We need the seal between the aluminium chamber of a vacuum centrifuge and its flat acrylic lid, 800 a year.

Heights are from the deck's top, diameters about the chamber's axis. The chamber's rim is 314 mm across and stands 6.5 mm high. At its foot is a groove 1.8 mm deep and 2.5 mm high, and outside that a level shelf out to 325 mm. The deck's opening is 328 mm, so a gap of 1.5 mm runs round the chamber. Spills must not go down it.

The shut lid's underside is 9.5 mm up. At first only the lid's weight, about 26 N, presses on the seal. Full vacuum then adds about 8.1 kN, and the hinge lets the lid follow by 4 mm.

The seal meets water and ethanol vapour at 60 °C and is wiped with detergent. It must stay on the rim when the lid opens, yet come off for replacement.

Two loads shape this ring: 26 N to start the seal and 8.1 kN to finish it. Spread over a 1,008 mm circle, the first is only 0.026 N/mm. The top is therefore a narrow ridge, rounded to 2 mm, which the flat lid touches along a line. It stands 3.1 mm above the metal rim, so the rubber can flatten as the air pressure grows to 8 N/mm.

The bore is moulded at 312 mm and stretched over the 314 mm rim, so it grips without glue. A rib 0.8 mm proud of the bore enters the groove and keeps the ring down when the lid lifts, but it can be pulled out by hand.

Outside, a lip reaches 335 mm across. It covers the gap round the chamber and is moulded 0.3 mm below deck level, so it presses on the deck.

EPDM suits water, ethanol and detergent at this temperature. Compression moulding gives the whole ring without a joint that could leak.

CAD program (FreeCAD, mm):

```python
"""Gasket, as moulded. Heights are from the bench: the deck's top is at z = 250."""

import math

import FreeCAD as App
import Part
from FreeCAD import Vector

DECK = 250
LID_TOP = 284
BEVEL = 4.5
WINDOW_T = 20
WINDOW_Z = LID_TOP - BEVEL - WINDOW_T
RIM_R = 157
CREST_R = 160.5
GASKET_R = 165
RIM_Z = 256.5
SKIRT = (2.5, 0.3)  # the gasket's lip reaches out over the deck and presses on it
GRIP = 1
RIB = (1.8, 2.2)


def rounded(before, corner, after, radius):
    """Start, middle and end of the arc that rounds a corner."""
    u = (before - corner).normalize()
    v = (after - corner).normalize()
    half = u.getAngle(v) / 2
    reach = radius / math.tan(half)
    middle = corner + (u + v).normalize() * (radius / math.sin(half) - radius)
    return corner + u * reach, middle, corner + v * reach


lip, low = GASKET_R + SKIRT[0], DECK - SKIRT[1]
neck = Vector(GASKET_R, 0, DECK + 3.5)
shoulder = Vector(GASKET_R, 0, RIM_Z - 1)
crest = Vector(CREST_R, 0, WINDOW_Z + 1)
inner = Vector(RIM_R - GRIP, 0, RIM_Z - 0.3)

crest_arc = rounded(shoulder, crest, inner, 2)
shoulder_arc = rounded(neck, shoulder, crest, 2)

outline = Part.makePolygon([
    crest_arc[2],
    inner,
    Vector(RIM_R - GRIP, 0, DECK + RIB[1]),
    Vector(RIM_R - RIB[0], 0, DECK + RIB[1]),
    Vector(RIM_R - RIB[0], 0, DECK),
    Vector(GASKET_R, 0, DECK),
    Vector(lip, 0, low),
    Vector(lip, 0, low + 1.5),
    neck,
    shoulder_arc[0],
])
section = Part.Wire(outline.Edges + [
    Part.Arc(*shoulder_arc).toShape(),
    Part.LineSegment(shoulder_arc[2], crest_arc[0]).toShape(),
    Part.Arc(*crest_arc).toShape(),
])
gasket = Part.Face(section).revolve(Vector(0, 0, 0), Vector(0, 0, 1), 360)

result = gasket
Part.show(result)
```
